On four of the robot's axles, the chain sprockets end 8 mm short of where the clamping cap needs to press. Fill that gap. The axle there is 25 mm in diameter, and its 8 mm wide key, which stands 3 mm proud, runs on through almost the whole gap. On one side is the flat face of the last sprocket. On the other is a steel cap, 31 mm across, drawn up by an M8 screw with about 10 kN. No torque passes through your part. The chain on that sprocket overlaps the gap: its link plates come to within 24 mm of the axle's centre as they go round. The space is inside the closed hull, with some chain oil about. 100 a year.

What remains is a spacer ring, 8 mm thick, that has to let the key through.

It is turned from 6061-T6 and left bare, as it sits inside the hull. The bore is 25 mm, with an 8 mm keyway broached 3.3 mm deep, which clears the key's 3 mm.

The outside diameter has two limits. It must be well over the cap's 31 mm to leave metal behind the keyway, and it must stay inside the chain's plates at 24 mm radius. At 40 mm, 4.2 mm of wall is left over the keyway and 4 mm of air under the chain.

The cap, with its edge chamfered, presses on a ring from 25 to 30 mm, about 196 mm² after the keyway. So 10 kN gives some 51 MPa, which aluminium bears without creeping flat. A 0.5 mm chamfer breaks one outer edge.

The model, in CadQuery:

```python
"""Axle collar."""

import cadquery as cq

KEYWAYS = {4: (2.5, 1.8), 4.76: (2.85, 2.4), 6: (3.5, 2.8), 8: (4, 3.3)}  # by the key's width: depth in the shaft and in the hub, DIN 6885 and 3/16 inch
LEAD_IN = 0.5
AXLE_BEARING, SPROCKET_KEY = (25, 52, 15), 8  # 6205; the sprockets sit on the same diameter
COLLAR_L = 8
SPROCKET_HUB = 40


def keyed_bore(d, key, length):
    bore = cq.Workplane("XY").circle(d / 2).extrude(length)
    keyway = cq.Workplane("XY").box(d / 2 + KEYWAYS[key][1], key, length, centered=(False, True, False))
    return bore.union(keyway)


length = COLLAR_L
edge = LEAD_IN

tube = (
    cq.Workplane("XY")
    .circle(SPROCKET_HUB / 2)
    .extrude(length)
    .faces(">Z")
    .edges()
    .chamfer(edge)
    .cut(keyed_bore(AXLE_BEARING[0], SPROCKET_KEY, length))
)

result = tube
```
